An 18 mm probe stem slides through this body on top of a valve. The body must seal the stem whether it is clamped or free, and stop the probe from being blown out: 636 N at 25 bar, 954 N in the test.

Heights start at the top of a copper ring, 24 mm outside and 21 mm bore, in the valve's G3/4 port; the port's mouth is at 12 mm. This joint is tightened to 60 N m.

The stem's lower end carries a guard, 19.5 mm across and 62 mm long. Raised, all of it must lie above the ring.

A bronze collet, tapered 15° a side from 19.8 mm at 79 mm to 23.0 mm at 85 mm, clamps the stem. Its M27 x 1.5 nut reaches down to 73 mm and is tightened to 30 N m.

A lever's grip stands 49 mm from the axis; leave 30 mm for fingers. Dry gas, to 150 °C; 3,000 a year.

The stop is built into the bore, where nobody can leave it off. A 20.5 mm chamber, 63 mm deep, takes the whole guard, and its roof closes to 18.1 mm round the stem. The guard's rim lands on a ring of 41 mm²: 15 MPa at 25 bar, 23 MPa in the test.

Sealing is separate from clamping. Above the roof, two O-rings of 2 mm cord sit in 21.3 mm grooves and are squeezed by 17.5%, nut tight or loose. The collet's 15° cone lies above them. Guide, grooves and cone are bored in one chucking, so they share an axis.

I turn it from 32 mm hexagon bar in 316. The flats come free and take the 60 N m, and the corners, 18.5 mm from the axis, leave 30 mm for fingers. The hexagon starts 4 mm above the valve, so the copper ring takes the tightening load. Reliefs end both threads.

CAD program (build123d, mm):

```python
"""Gland body."""

from math import radians, tan
from build123d import *

CUT = Mode.SUBTRACT
CORD_W = 2.8
PORT_M = 26.44
GLAND_M = 27


def hex_blank(flats, z0, z1):
    """The turned outline round a hexagon, chamfered at both ends."""
    corners, edge = round(1.16 * flats, 1), round(0.055 * flats, 1)
    return [(flats - 1, z0), (corners, z0 + edge), (corners, z1 - edge), (flats - 1, z1)]


BORE = 20.5
NOSE_D = 24
NOSE_LAND_D = 23
JOINT_SEAL_BORE = 21
NIPPLE_L = 16
GLAND_AF = 32
GLAND_HEX_TOP = 69
GLAND_TOP = 84
CHAMBER_L, GUIDE_D, GLAND_GROOVE_D, GLAND_RINGS = 63, 18.1, 21.3, (70, 74.5)
CONE_D, CONE_Z, CONE_ANGLE = 22.5, 78, 15
COLLET_Z = 79
COLLET_KNEE = 85
CONE_END_D, COLLET_TIP_D, COLLET_D = (CONE_D + 2 * (z - GLAND_TOP) * tan(radians(CONE_ANGLE)) for z in (CONE_Z, COLLET_Z, COLLET_KNEE))
GLAND_OUT = [(NOSE_LAND_D, 0), (NOSE_D, 1), (PORT_M, 2), (PORT_M, NIPPLE_L), *hex_blank(GLAND_AF, NIPPLE_L, GLAND_HEX_TOP),
             (GLAND_M, GLAND_HEX_TOP), (GLAND_M, GLAND_TOP - 1), (GLAND_M - 2, GLAND_TOP)]
GLAND_IN = [(JOINT_SEAL_BORE, 0), (BORE, 1), (BORE, CHAMBER_L), (GUIDE_D, CHAMBER_L), (GUIDE_D, CONE_Z), (CONE_END_D, CONE_Z),
            (CONE_D, GLAND_TOP)]
GLAND_GROOVES = [(GLAND_GROOVE_D, z - CORD_W / 2, z + CORD_W / 2) for z in GLAND_RINGS]
NIPPLE_RELIEF, GLAND_RELIEF = (NOSE_D, NIPPLE_L - 3, NIPPLE_L), (GLAND_M - 2, GLAND_HEX_TOP, GLAND_HEX_TOP + 3)


def turned(*steps, mode=Mode.ADD):
    """Revolves (diameter, z) steps about z, at each current location."""
    with BuildPart() as body:
        with BuildSketch(Plane.XZ):
            Polygon((0, steps[0][1]), *[(d / 2, z) for d, z in steps], (0, steps[-1][1]), align=None)
        revolve()
    add(body.part, mode=mode)


def rod(d, z0, z1, mode=Mode.ADD):
    turned((d, z0), (d, z1), mode=mode)


def tube(d, bore, z0, z1):
    with BuildPart() as body:
        rod(d, z0, z1)
        rod(bore, z0, z1, CUT)
    return body.part


def groove(d, z0, z1):
    add(tube(d + 10, d, z0, z1), mode=CUT)


def hexagon(flats, z0, z1, mode=Mode.INTERSECT, turn=0):
    with BuildPart() as prism:
        with BuildSketch(Plane.XY.offset(z0)):
            RegularPolygon(flats / 2, 6, major_radius=False, rotation=turn)
        extrude(amount=z1 - z0)
    add(prism.part, mode=mode)


with BuildPart() as body:
    turned(*GLAND_OUT)
    hexagon(GLAND_AF, 0, GLAND_TOP)
    groove(*NIPPLE_RELIEF)
    groove(*GLAND_RELIEF)
    turned(*GLAND_IN, mode=CUT)
    for seat in GLAND_GROOVES:  # two O-rings seal the stem, whether the nut is tight or eased
        rod(*seat, CUT)

result = body.part
```
